Fixed half of a quadcopter's limb hinge, 6,000 a year, used outdoors. Datum: pivot axis; x outward, z up.

- Two 1.5 mm plates hold it, at z −11.5 and +14.5. Each has M2.5 holes at x −18 and −38, y ±9.25, for 6 mm screws.
- The limb's fork is 13.3 mm wide with a 14 mm rim radius. It turns on a 4.97 mm pivot, 23.4 mm long under its head, whose screw must pull the base tight.
- The limb stops 6° above level and 94° below. Its 21 mm collar has a flat face 5 mm from the pivot.
- A lock pin, 4.5 mm round and 3.6 mm over flats, seats at x −9.5, z 5.5. It moves 6.2 mm inward and 1.5 mm outward.
- The pin's 3 mm stem runs inward through a 22.5 mm spring to a stop nut at x −41.5.
- Three 3 mm leads pass below the latch.
- Loads: 5.8 N m upward on the stop; 5 N m on the pin.

The base is a U, open outward, with two cheeks and a back wall. Its side outline is constant, so I saw it from a 6061-T6 extrusion and mill the rest. Anodising protects it and hardens the rubbing faces.

It is 23.5 mm wide, 0.1 mm more than the pivot, so the pivot's screw draws the cheeks in and clamps it. The 13.6 mm gap leaves the fork room after coating. The cheeks are 4.95 mm thick, enough for the M2.5 threads.

The nose has two stop faces, each 5 mm from the pivot: its front meets the raised collar, its underside the hanging one. Thus lift never loads the latch.

Pin slots are 12.2 mm long and 3.68 mm high. The pin's 526 N bears on nearly 2 × 4.95 × 2.7 = 27 mm², or about 20 MPa. The 5.5 mm back wall seats the spring, guides the stem in a 3.1 mm hole and passes the leads through a chamfered 9 mm one. Windows lighten the cheeks.

The model, in CadQuery:

```python
"""Hinge base."""

from math import cos, radians, sin, tan
import cadquery as cq

LEAD_IN = 0.3
M2, M25, M3 = 2, 2.5, 3
PITCH = {M2: 0.4, M25: 0.45, M3: 0.5}
PLATE_GAP = 26
BASE_BELOW = 11.5
BASE_ABOVE = PLATE_GAP - BASE_BELOW
DIHEDRAL, FOLD = 6, 100  # rise of a limb; its travel from stop to stop
BASE_W, BASE_GAP, BASE_BACK, BASE_WALL, BASE_INNER_R = 23.5, 13.6, -41.5, 5.5, 3.2  # the gap leaves the fork room after anodising, with the cheeks drawn in
BASE_SCREW_X, BASE_SCREW_Y, BASE_THREAD, BASE_DRILL = (-18, -38), 9.25, 5.3, 6.2
BOSS_L, CHEEK_TOP, FOOT_X, NOSE_R, CHEEK_R = 7, 11.5, -13, 5.3, 2.1
CHEEK_WINDOW = [(-14, 1.5, 2), (-33, 1.5, 2), (-33, -7, 2), (-21, -7, 2), (-21, -3, 1.5), (-14, -3, 2)]
SPRING_WINDOW_X, SPRING_WINDOW = -27, (10, 4)
STOP_X = 5  # the collar's face, and the two stop faces of the cheeks
BASE_CABLE_Z, BASE_CABLE_D = -5, 9  # the motor leads enter through the back wall, below the latch
PIVOT_D = 5
LOCK_X = -9.5
LOCK_Z = 5.5
LOCK_D = 4.5
LOCK_FLATS, LOCK_SLOT_R = 3.6, 1.05
LOCK_SLOT_PLAY = 0.08  # before anodising
LOCK_TRAVEL, LOCK_RESERVE = 6.2, 1.5  # the nut on the stem stops the pin, and lets it on by the reserve to take up play and wear
STEM_HOLE_D = 3.1
SPRING_SEAT = BASE_BACK + BASE_WALL


def outline(points):
    """A polygon whose corners are rounded by their third number."""
    corners = [p[:2] for p in points]
    sketch = cq.Sketch().polygon(corners + corners[:1])
    for x, y, radius in [p for p in points if len(p) > 2 and p[2]]:
        sketch = sketch.reset().vertices(cq.selectors.NearestToPointSelector((x, y, 0))).fillet(radius)
    return sketch.reset()


def turned(x, z, angle):
    a = radians(angle)
    return x * cos(a) - z * sin(a), x * sin(a) + z * cos(a)


BASE_SCREWS = [(x, side * BASE_SCREW_Y) for x in BASE_SCREW_X for side in (1, -1)]


def cheek_outline():
    """The base from the side: screw bosses on top, and a nose whose front and underside stop the socket."""
    raised, stowed = DIHEDRAL, DIHEDRAL - FOLD
    nose = turned(STOP_X, -STOP_X * tan(radians(FOLD / 2)), raised)
    brow = (nose[0] - (CHEEK_TOP - nose[1]) * tan(radians(raised)), CHEEK_TOP)
    throat = (FOOT_X, nose[1] + (FOOT_X - nose[0]) * tan(radians(stowed + 90)))
    front, rear = BASE_SCREW_X
    ramp = BASE_ABOVE - CHEEK_TOP
    return outline([
        (BASE_BACK, -BASE_BELOW), (FOOT_X, -BASE_BELOW), (*throat, CHEEK_R), (*nose, NOSE_R),
        (*brow, 1.5), (front + BOSS_L / 2 + ramp / 2, CHEEK_TOP, CHEEK_R),
        (front + BOSS_L / 2, BASE_ABOVE), (front - BOSS_L / 2, BASE_ABOVE), (front - BOSS_L / 2 - ramp / 2, CHEEK_TOP, CHEEK_R),
        (rear + BOSS_L / 2 + ramp / 2, CHEEK_TOP, CHEEK_R), (rear + BOSS_L / 2, BASE_ABOVE), (BASE_BACK, BASE_ABOVE)])


def base_gap():
    """The room between the cheeks."""
    return (
        cq.Workplane("XY", origin=(SPRING_SEAT, 0, 0))
        .box(4 * STOP_X - SPRING_SEAT, BASE_GAP, 2 * PLATE_GAP, centered=(False, True, True))
        .edges("|Z and <X")
        .fillet(BASE_INNER_R)
    )


def cheek_openings():
    """The lock pin's slot, the window behind it and the one below."""
    lock_slot = (
        cq.Workplane("XY", origin=(LOCK_X + (LOCK_RESERVE - LOCK_TRAVEL) / 2, 0, LOCK_Z))
        .box(LOCK_TRAVEL + LOCK_RESERVE + LOCK_D, BASE_W, LOCK_FLATS + LOCK_SLOT_PLAY)
        .edges("|Y")
        .fillet(LOCK_SLOT_R)
    )
    spring_window = (
        cq.Workplane("XZ", origin=(SPRING_WINDOW_X, BASE_W / 2, LOCK_Z))
        .slot2D(*SPRING_WINDOW)
        .extrude(BASE_W)
    )
    cheek_window = (
        cq.Workplane("XZ", origin=(0, BASE_W / 2, 0))
        .placeSketch(outline(CHEEK_WINDOW))
        .extrude(BASE_W)
    )
    return lock_slot, spring_window, cheek_window


base = cq.Workplane("XZ", origin=(0, BASE_W / 2, 0)).placeSketch(cheek_outline()).extrude(BASE_W)
for opening in cheek_openings():
    base = base.cut(opening)

for side in (cq.Workplane("XZ", origin=(0, -BASE_W / 2, 0)), cq.Workplane("ZX", origin=(0, BASE_W / 2, 0))):
    base = (
        base.copyWorkplane(side)
        .pushPoints([(0, 0)])
        .cskHole(PIVOT_D, PIVOT_D + 2 * LEAD_IN, 90, depth=BASE_W / 2)
    )

base = base.cut(base_gap())

for z, up in ((BASE_ABOVE, 1), (-BASE_BELOW, -1)):
    face = cq.Workplane(cq.Plane(origin=(0, 0, z), xDir=(1, 0, 0), normal=(0, 0, up)))
    base = base.copyWorkplane(face).pushPoints(BASE_SCREWS).hole(M25, BASE_THREAD)
    base = base.copyWorkplane(face).pushPoints(BASE_SCREWS).hole(M25 - PITCH[M25], BASE_DRILL)

base = (
    base.copyWorkplane(cq.Workplane("ZY", origin=(BASE_BACK, 0, LOCK_Z)))
    .pushPoints([(0, 0)])
    .hole(STEM_HOLE_D, BASE_WALL + 1)
)
base = (
    base.copyWorkplane(cq.Workplane("ZY", origin=(BASE_BACK, 0, BASE_CABLE_Z)))
    .pushPoints([(0, 0)])
    .cskHole(BASE_CABLE_D, BASE_CABLE_D + 4 * LEAD_IN, 90, depth=BASE_WALL + 1)
)

result = base
```
